Along a servo motor's axis, with x = 0 at the mounting face and +x outward, this shaft ends in a 42 k6 journal to x = 85 with a 12 x 8 x 60 mm key centred at x = 45, and turns in bearings of 45 mm bore from x = -33.2 to -8.2 and 35 mm bore from x = -309 to -288. Four like rotor packs of 50 mm bore, each with one 8 x 7 x 32 mm key, lie from x = -105 to -255 between 8 mm rings, must be clamped endways, and are each turned 3.75 degrees from the last; an encoder with a 12 mm socket and a flat 5 mm from the axis, on the same side as the output key and the front pack's key, sits on the rear end, to x = -344.3, with an M5 centre screw. It carries 1500 N across x = 45 or 500 N along, and 108 N m, at 2000 rpm in balance; 400 a year.

I turn it from C45 and grind the seats between centres, so all run true to one axis. The bearing seats are drawn 0.01 mm over size for a light press.

A 56 mm collar stops the front bearing on one side and the packs on the other. A circlip groove, 42.5 mm across, holds the bearing from the front. It is the most notched section under the belt: 1500 N at 53 mm gives 10.6 MPa, and even trebled that suits C45.

The packs slide on a 49.95 mm seat. Behind it an M48 x 1.5 thread for a nut lets their 50 mm bores pass.

The packs are alike, so the shaft sets their stagger. The keyways stand at 0, 183.75, 187.5 and 11.25 degrees: two on each side, outer against inner, so that the keys balance as a force and as a couple. The rear stub is 11.98 mm, with the flat milled on it. Both centres are threaded, M8 in front and M5 behind.

CAD program (CadQuery, mm):

```python
"""Shaft, built about z: z here is the brief's x, and -y is down."""

import math
import cadquery as cq

BEARING_GRIP = 0.01  # k5 seats
END_GRIP = 0.01
ROTOR_PLAY = 0.05
KEY_GRIP = 0.04
STUB_PLAY = 0.02
LEAD_IN = 0.8
PITCH = {3: 0.5, 4: 0.7, 5: 0.8, 6: 1, 8: 1.25}
TAP_DRILL = {3: 2.5, 4: 3.3, 5: 4.2, 6: 5, 8: 6.8}
RUNOUT = 3
FLANGE_T = 23
FRONT_SPIGOT_L = 12
HOUSING_L = 272
STATOR_SEAT_L = 190
BOSS_FACE = 27
LAMINATION_T = 0.5
LAMINATIONS = 300
PACKS = 4
ROTOR_BORE = 50
SKEW_STEP = 3.75
RING_T = 8
ROTOR_KEY = (8, 7, 32)
ROTOR_KEY_DEPTH = 4
KEY_SIDES = (0, 180, 180, 0)  # the four keys balance one another, as a force and as a couple
ROTOR_NUT = dict(thread=48, pitch=1.5, outside=65, t=8, slots=6, wide=8, deep=3.3)  # DIN 70852
RING_SEAT_L, RELIEF_W, RELIEF_D, NUT_THREAD_L = 4.5, 3.15, 45.7, 11
SHAFT_D, SHAFT_OUT, SHOULDER_AT, SHAFT_CHAMFER, CENTRE_MOUTH = 42, 85, 1, 1.5, 12.5
END_TAP, END_THREAD = 8, 19  # DIN 332 DS M8
OUTPUT_KEY, OUTPUT_KEY_DEPTH, OUTPUT_KEY_AT = (12, 8, 60), 5, 45  # DIN 6885
COLLAR_D, REAR_SHOULDER_D, NECK_D, STUB_D, STUB_MOUTH, STUB_TAP, STUB_THREAD = 56, 44, 30, 12, 6.5, 5, 13
FRONT_BEARING, REAR_BEARING, REAR_BEARING_AT = (45, 100, 25), (35, 80, 21), 7  # 6309 and 6307
STUB_FLAT, STUB_FLAT_L = 5, 21  # from the axis; it clocks the encoder
BEARING_NIP = 0.2  # the front outer ring stands proud of its seat, so that the retainer clamps it
FRONT_CLIP = dict(groove=42.5, slot=1.85, t=1.75, back=4.7, lug=6.7, wide=5, hole=2.5, gap=5.6)  # DIN 471
RETAINER_SEAT = 2
HUB_NOSE = 3
HUB_SOCKET_L = 20
TETHER_T = 0.3
TETHER_JOG = 5
CORE_L = LAMINATIONS * LAMINATION_T
PACK_L = CORE_L / PACKS
KEY_ANGLES = [side + k * SKEW_STEP for k, side in enumerate(KEY_SIDES)]  # from the output key; the shaft sets the skew, so the packs are all alike
JOINT_X = -FLANGE_T - HOUSING_L
CORE_FRONT = JOINT_X + STATOR_SEAT_L
CORE_REAR = CORE_FRONT - CORE_L
PACK_MIDDLES = [CORE_FRONT - (k + 0.5) * PACK_L for k in range(PACKS)]
RELIEF_X = CORE_REAR - RING_SEAT_L - RELIEF_W
FLANGE_BACK = -FLANGE_T - FRONT_SPIGOT_L
RETAINER_FLOOR = FLANGE_BACK + RETAINER_SEAT
RETAINER_X = RETAINER_FLOOR - BEARING_NIP
FRONT_BEARING_X = RETAINER_X + FRONT_BEARING[2]
REAR_BEARING_X = JOINT_X + REAR_BEARING_AT
BOSS_X = JOINT_X - BOSS_FACE
ENCODER_X = BOSS_X - TETHER_JOG - TETHER_T
ENCODER_HUB_X = ENCODER_X + HUB_NOSE
STUB_X = BOSS_X + 1
SHAFT_REAR = ENCODER_HUB_X - HUB_SOCKET_L


def polar(radius, angle):
    return radius * math.cos(math.radians(angle)), radius * math.sin(math.radians(angle))


def slope(angle):
    return math.tan(math.radians(angle))


def drill_depth(size, thread, runout=RUNOUT):
    return thread + runout * PITCH[size]


def turned(points):
    """The solid that an (r, z) outline makes about z."""
    return cq.Workplane("XZ").polyline(points).close().revolve(360, (0, 0, 0), (0, 1, 0))


def shaft_outline():
    """The (r, z) points of the shaft from its drive end to the encoder's stub; z is 0 at the mounting face."""
    out, collar, shoulder, neck, stub = (SHAFT_D + END_GRIP) / 2, COLLAR_D / 2, REAR_SHOULDER_D / 2, NECK_D / 2, (STUB_D - STUB_PLAY) / 2
    front, rear, seat, thread = (FRONT_BEARING[0] + BEARING_GRIP) / 2, (REAR_BEARING[0] + BEARING_GRIP) / 2, (ROTOR_BORE - ROTOR_PLAY) / 2, ROTOR_NUT["thread"] / 2
    stack_front, stack_rear, thread_end, rear_end = CORE_FRONT + RING_T, CORE_REAR - RING_SEAT_L, RELIEF_X - NUT_THREAD_L, REAR_BEARING_X - REAR_BEARING[2] - 1
    c, run = LEAD_IN, 0.8 * ROTOR_NUT["pitch"]
    return [(out - SHAFT_CHAMFER, SHAFT_OUT), (out, SHAFT_OUT - SHAFT_CHAMFER), (out, SHOULDER_AT), (front - c, SHOULDER_AT), (front, SHOULDER_AT - c), (front, RETAINER_X),
            (collar - c, RETAINER_X), (collar, RETAINER_X - c), (collar, stack_front), (seat, stack_front), (seat, stack_rear + seat - thread),
            (thread, stack_rear), (thread, thread_end + run), (thread - run, thread_end), (shoulder, thread_end),
            (shoulder, REAR_BEARING_X), (rear, REAR_BEARING_X), (rear, rear_end + c), (rear - c, rear_end), (neck, rear_end), (neck, STUB_X + c), (neck - c, STUB_X),
            (stub, STUB_X), (stub, SHAFT_REAR + c), (stub - c, SHAFT_REAR)]


KEYWAYS = [(OUTPUT_KEY, SHAFT_D, OUTPUT_KEY_DEPTH, OUTPUT_KEY_AT, 0), *[(ROTOR_KEY, ROTOR_BORE, ROTOR_KEY_DEPTH, x, angle) for x, angle in zip(PACK_MIDDLES, KEY_ANGLES)]]


def key_floor(diameter, depth, z, angle):
    """The floor of a keyway in the shaft; at angle 0 it faces down."""
    return cq.Plane(origin=(*polar(diameter / 2 - depth, angle - 90), z), xDir=(0, 0, 1), normal=(*polar(1, angle - 90), 0))


def centre_depth(mouth, size):
    """How deep a 60 degree centre runs from its mouth to the thread."""
    return (mouth - size) / 2 / slope(30)


def tapped_centre(z, inward, mouth, size, thread):
    """The hollow of a tapped centre that starts at z; inward is 1 or -1, its way along z."""
    bottom = drill_depth(size, thread)
    steps = [(0, 0), (mouth / 2, 0), (size / 2, centre_depth(mouth, size)), (size / 2, thread),
             (TAP_DRILL[size] / 2, thread), (TAP_DRILL[size] / 2, bottom), (0, bottom)]
    return turned([(r, z + inward * depth) for r, depth in steps])


outline = shaft_outline()
shaft = turned([(0, SHAFT_OUT), *outline, (0, SHAFT_REAR)])

for groove, wide, z in ((FRONT_CLIP["groove"], FRONT_CLIP["slot"], FRONT_BEARING_X), (RELIEF_D, RELIEF_W, RELIEF_X)):
    shaft = shaft.cut(cq.Workplane("XY", origin=(0, 0, z)).circle(COLLAR_D / 2).circle(groove / 2).extrude(wide))

shaft = shaft.cut(tapped_centre(SHAFT_OUT, -1, CENTRE_MOUTH, END_TAP, END_THREAD))
shaft = shaft.cut(tapped_centre(SHAFT_REAR, 1, STUB_MOUTH, STUB_TAP, STUB_THREAD))

for (wide, high, long), *seat in KEYWAYS:
    shaft = shaft.cut(cq.Workplane(key_floor(*seat)).slot2D(long, wide - KEY_GRIP).extrude(high))

shaft = shaft.cut(
    cq.Workplane("XY", origin=(0, -STUB_FLAT - STUB_D, SHAFT_REAR))
    .box(STUB_D, STUB_D, STUB_FLAT_L, centered=(True, False, False))
)

result = shaft
```
